We need a removable cover for an opening under the chin of a small camera drone. It also seats a downward-looking camera module.

Datum: the centre of the opening, on the belly's outer face, z up.
- The opening is 21 × 11 mm with 1.5 mm corners, in a 1.3 mm wall.
- The belly has cored 1.35 mm screw holes at x = ±14.
- The camera body is 8.4 mm square and stands at the centre, glued to the cover, with its underside at z = 0. Its 6 mm lens reaches down to z = -1.2. Its circuit board, 16 × 8.4 mm, starts at z = 4.
- Outside, keep within 40 × 17 mm.

Air must get in here to the compartment behind. The cover carries only the 1 g camera, in dry weather. We build 20,000 drones a year, with one cover each.

The cover has to close the opening, centre a camera and let air in, with almost no load. ABS, injection moulded, does this in one piece with no slides.

The plate is 35 × 15 × 1.2 mm. At 1.2 mm thick, its outer face is level with the end of the lens, so the lens isn't left proud. The lens hole is 6.2 mm, which leaves 0.1 mm all round.

A lip 2 mm high and 1 mm thick enters the opening with 0.15 mm a side. Its inside is 8.7 mm across, which leaves the 8.4 mm camera body 0.15 mm a side, so it keeps the camera from turning by more than about 2°. The lens hole fits closer and does the centring. The lip stops 2 mm below the camera's board.

Two 1.9 mm holes at x = ±14 pass thread-forming screws. Two air slots, 7 × 2.6 mm, lie between lens and lip, with 2.6 mm of plate left beside the lens hole. The outer rim is rounded by 0.5 mm.

The model, in build123d:

```python
"""Belly cover. Vented hatch under the chin with the seat of the downward camera."""

import math
from build123d import *

THIN = 1.2  # thickness of the plate
DRAFT = 1.0
PASS_D = 1.9
PLAY = 0.2  # between a moulded hole and what turns or sits in it
HATCH = (35, 15)
HATCH_WINDOW = (21, 11)
HATCH_SCREW_X = 14
FLOW_LENS_D = 6
CUT = Mode.SUBTRACT


def slope(degrees):
    return math.tan(math.radians(degrees))


def rectangle(x0, y0, x1, y1, r=0):
    return [(x0, y0, r), (x1, y0, r), (x1, y1, r), (x0, y1, r)]


def inset(corners, by):
    """An outline of corners (x, y, radius) moved inward."""
    points = [Vector(x, y) for x, y, _ in corners]
    hand = math.copysign(1, sum(a.cross(b).Z for a, b in zip(points, points[1:] + points[:1])))
    moved = []
    for k, (p, (_, _, r)) in enumerate(zip(points, corners)):
        a, b = (p - points[k - 1]).normalized(), (points[(k + 1) % len(points)] - p).normalized()
        q = p + Vector(-(a + b).Y, (a + b).X) * (hand * by / (1 + a.dot(b)))
        moved.append((q.X, q.Y, r and max(r - by * math.copysign(1, hand * a.cross(b).Z), 0.2)))
    return moved


def outline(corners, plane=Plane.XY):
    """A closed wire of lines and corner arcs."""
    points, turns = [Vector(x, y) for x, y, _ in corners], []
    for k, (p, (_, _, r)) in enumerate(zip(points, corners)):
        a, b = (points[k - 1] - p).normalized(), (points[(k + 1) % len(points)] - p).normalized()
        half = math.acos(a.dot(b)) / 2
        turns.append([p + a * (r / math.tan(half)), p + (a + b).normalized() * (r / math.sin(half) - r), p + b * (r / math.tan(half))] if r else [p])
    edges = []
    for turn, following in zip(turns, turns[1:] + turns[:1]):
        edges += [Edge.make_three_point_arc(*turn)] if len(turn) == 3 else []
        edges.append(Edge.make_line(turn[-1], following[0]))
    return plane.location * Wire(edges)


def drafted(corners, root, tip, draft=DRAFT, edge=0, plane=Plane.XY):
    """An outline at height root that narrows toward tip, where its edge may be rounded."""
    solid = Solid.make_loft([outline(corners, plane.offset(root)), outline(inset(corners, abs(tip - root) * slope(draft)), plane.offset(tip))], ruled=True)
    return solid.fillet(edge, solid.faces().sort_by(Axis(plane.origin, plane.z_dir * (tip - root)))[-1].edges()) if edge else solid


with BuildPart() as cover:
    add(drafted(rectangle(-HATCH[0] / 2, -HATCH[1] / 2, HATCH[0] / 2, HATCH[1] / 2, 3), 0, -THIN, edge=0.5))
    with BuildSketch():
        RectangleRounded(HATCH_WINDOW[0] - 0.3, HATCH_WINDOW[1] - 0.3, 1.5)
        RectangleRounded(HATCH_WINDOW[0] - 2.3, HATCH_WINDOW[1] - 2.3, 0.5, mode=CUT)
    extrude(amount=2)
    with BuildSketch():
        Circle((FLOW_LENS_D + PLAY) / 2)
        with GridLocations(2 * HATCH_SCREW_X, 0, 2, 1):
            Circle(PASS_D / 2)
        with GridLocations(14, 0, 2, 1):
            SlotOverall(7, 2.6, rotation=90)
    extrude(amount=-THIN, mode=CUT)

result = cover.part
```
